A robot tool changer locates each tool on two pins that stand on its mating face. Design the pin. The face is the datum.

- It sits in a ground 4.00 mm hole, 6.5 mm deep, in a hardened steel body. The hole's mouth is broken by 0.2 mm.
- It enters a 5 mm bore in the tool, which is 8 mm deep from the face.
- The tool may arrive 1 mm off to the side and must be led in.
- When seated, the tool pushes sideways with 409 N, centred 1.15 mm above the face.
- Position must repeat within 0.03 mm over a million changes, in humid air with some grease.
- A worn pin must come out from the tool side.
- Quantity: 3,000 a year.

Wear decides the material: 100Cr6, turned, hardened and then ground on the shank and the locating diameter. The locating part is ground to 4.97 mm, and 10 µm of nickel brings it to 4.99. That leaves 0.01 mm of play in a 5 mm bore. Ground to 4.98 mm, it would finish at 5 and leave none, and the tool could jam.

It stays straight for 2.3 mm, enough to take the side load: less the puller's groove, 1.3 mm bears on the bore, with 409 / (1.3 × 4.99) = 63 MPa. Above that it tapers at 17° to a rounded tip at 7.2 mm. The tip is about 2 mm across, so a tool can be some 1.5 mm off and still find it.

The shank reaches 6 mm deep; its lower 5 mm are 4.02 mm across for a press fit, with a slim lead at the end. A 3.6 mm relief under the shoulder clears the hole's mouth and lets the shoulder seat flat. Bending there is 409 × 2.15 / 4.58 = 192 MPa, low for hardened steel.

A worn pin is drawn by a groove for a puller's split jaws, 0.8 mm wide and 0.4 mm deep, round the middle of the straight length. The 0.02 mm of interference presses with up to 525 MPa on 55 mm², which at a friction of 0.12 holds the pin with about 3.5 kN, and without the groove a puller would slip on 2.3 mm of smooth, hard cylinder. The groove's edges are broken by 0.1 mm, so that the tool's bore doesn't catch on them. That leaves the jaws a flat wall of 4.2 mm², on which they press with 3500 / 4.2 = 830 MPa; hardened pin and hardened jaws bear that.

The part in FreeCAD (millimetres):

```python
"""Taper pin. Its shoulder is z = 0."""

from math import cos, radians, sin, tan

import FreeCAD as App
import Part
from FreeCAD import Vector

SEAL_LEAD = (0.3, 0.6)  # lead-in at the shank's end: across and along
PIN_D = 4.97  # 4.99 with its nickel
PIN_H = 7.2
PIN_STRAIGHT = 2.3
PIN_TAPER = 17
PIN_TIP_R = 0.9
PIN_SHANK_D = 4.02
PIN_SHANK_L = 6
PIN_RELIEF = (3.6, 1)  # diameter and width
PIN_GROOVE = (0.8, 0.4, 0.1)  # for a puller's jaws, round the middle of the straight length: width, depth and broken edges

shank, neck, tip = PIN_SHANK_D / 2, PIN_RELIEF[0] / 2, PIN_D / 2 - (PIN_H - PIN_STRAIGHT) * tan(radians(PIN_TAPER))
groove_w, groove_depth, groove_edge = PIN_GROOVE
rim, root = PIN_D / 2, PIN_D / 2 - groove_depth
groove_low, groove_high = (PIN_STRAIGHT - groove_w) / 2, (PIN_STRAIGHT + groove_w) / 2

# The tip's rounding runs from the taper to the flat end
taper = radians(PIN_TAPER)
middle = (taper + radians(90)) / 2
tip_centre = Vector(tip - PIN_TIP_R * tan(radians(90 - PIN_TAPER) / 2), 0, PIN_H - PIN_TIP_R)
round_start, round_middle, round_end = [
    tip_centre + Vector(PIN_TIP_R * cos(a), 0, PIN_TIP_R * sin(a)) for a in (taper, middle, radians(90))]

outline = [
    (0, -PIN_SHANK_L), (shank - SEAL_LEAD[0], -PIN_SHANK_L), (shank, SEAL_LEAD[1] - PIN_SHANK_L), (shank, -PIN_RELIEF[1]), (neck, -PIN_RELIEF[1]), (neck, 0),
    (rim, 0), (rim, groove_low - groove_edge), (rim - groove_edge, groove_low), (root, groove_low),
    (root, groove_high), (rim - groove_edge, groove_high), (rim, groove_high + groove_edge),
    (rim, PIN_STRAIGHT)]
points = [round_end, Vector(0, 0, PIN_H)] + [Vector(r, 0, z) for r, z in outline] + [round_start]
section = Part.Wire(Part.makePolygon(points).Edges + [Part.Arc(round_start, round_middle, round_end).toShape()])
pin = Part.Face(section).revolve(Vector(0, 0, 0), Vector(0, 0, 1), 360)

result = pin
Part.show(result)
```
